A warehouse robot has a 200 mm wide opening in its 6 mm steel floor, closed from below by a removable sheet cover of about 0.7 kg, and this part gives the cover something to be screwed up against at each end of the opening. Measured from the middle of the opening's end edge, the cover's three 4.5 mm holes lie at -80, 0 and +80 mm along the edge and 10 mm into the opening, and the cover's upper face is level with the floor's upper face; two round pedestals of 60 mm diameter stand on the floor with their centres 150 mm to either side and 10 mm outside the edge. The floor belongs to a welded frame that is painted as a whole, the cover comes off for service, and 200 parts are needed a year.

The cover lies level with the top of the floor, so the simplest support is a flat strip on top of the floor that overhangs the opening. I cut it from 5 mm mild steel by laser and weld it to the frame, so nothing can come loose when the cover is off.

The strip is 220 × 30 mm. It passes the opening by 10 mm at each side and stays 10 mm clear of the pedestals. 12 mm of its width lies on the floor for the weld and 18 mm reaches over the opening. That puts the three holes 8 mm from the free edge.

The holes are tapped M4 straight into the strip. 5 mm is seven turns of thread, ample for a 0.7 kg cover, and it saves loose nuts that nobody could reach from below. I tap after welding, so heat and spatter can't spoil the threads, and keep the paint out of them. The corners are rounded 3 mm.

The part in CadQuery (millimetres):

```python
"""Cover lug."""

import cadquery as cq

WALL_T = 5
COVER_LUG, COVER_LUG_Y, COVER_SCREW_X, COVER_SCREW_Y = (220, 30, 3), 147, (-80, 0, 80), 140  # both Y are from the middle of the opening, whose end edge lies at 150

COVER_LUG_HOLES = [(x, COVER_SCREW_Y - COVER_LUG_Y) for x in COVER_SCREW_X]


def make_cover_lug():
    """Welded over each end of the floor's opening, then tapped.

    The origin is the middle of the strip's underside, which lies on the floor, 3 mm into the opening from its end edge; y points away from the opening.
    """
    w, l, r = COVER_LUG
    return (
        cq.Workplane("XY")
        .box(w, l, WALL_T, centered=(True, True, False))
        .edges("|Z")
        .fillet(r)
        .faces(">Z")
        .workplane(origin=(0, 0, WALL_T))
        .pushPoints(COVER_LUG_HOLES)
        .hole(4)
    )


result = make_cover_lug()
```
